- Forms the rounded end of a tube cage round a lifting unit, and serves as a handhold.
- Datum: the middle of the bow's upright part, on its centreline. x points into the cage, z up.
- It continues two straight rails of 22 x 2 tube at z = ±152. Sleeves of 26.9 diameter, 30 long, bridge the joints.
- A 20 mm crossbar meets the upright part at z = 97.
- On two of the four bows another 20 mm bar meets the lower tube at x = 113.
- Load: four people lift 140 kg, so about 340 N on each bow.
- Outdoors, knocked about in transport. 160 a year.

A closed loop can't come off a tube bender in one piece, so each cage side is made of two bows and straight rails. The bow uses the rails' own 22 x 2 tube, which lets a plain sleeve join them.

The bend radius is 45 mm on the centreline, about twice the diameter. It leaves the upright part straight for 107 mm each way from the middle, just enough for the crossbar at 97 and its half width of 10.

The legs reach 150 mm. The bar at x = 113 then ends at 123, and the sleeve starts at 135, so there is room for both welds.

Lifted at its back, each leg carries 170 N on a lever of 135 mm: 23 N m, or 40 N/mm². Mild steel bends and welds easily, and the finished cage is powder-coated.

The model, in OpenSCAD:

```openscad
// Guard bow, drawn lying flat: y here is the brief's z.

$fn = 192;

GUARD_TUBE = [22, 2];  // outside diameter, wall
GUARD_Z = [376, 680];
GUARD_R = 45;
BOW_LEG = 150;
tube = GUARD_TUBE;
leg = BOW_LEG;
span = GUARD_Z[1] - GUARD_Z[0];
radius = GUARD_R;
eps = 0.01;

// Solid round bar along the bow's centreline, its legs ending at x = end
module bow(r, end) {
    // back
    rotate([90, 0, 0])
        cylinder(r = r, h = span - 2 * radius + 2 * eps, center = true);

    for (side = [0, 1])
        mirror([0, side, 0]) {
            // bend
            translate([radius, radius - span / 2, 0])
                rotate([0, 0, 180])
                    rotate_extrude(angle = 90)
                        translate([radius, 0])
                            circle(r = r);
            // leg
            translate([radius - eps, -span / 2, 0])
                rotate([0, 90, 0])
                    cylinder(r = r, h = end - radius + eps);
        }
}

difference() {
    bow(tube[0] / 2, leg);
    bow(tube[0] / 2 - tube[1], leg + 1);
}
```
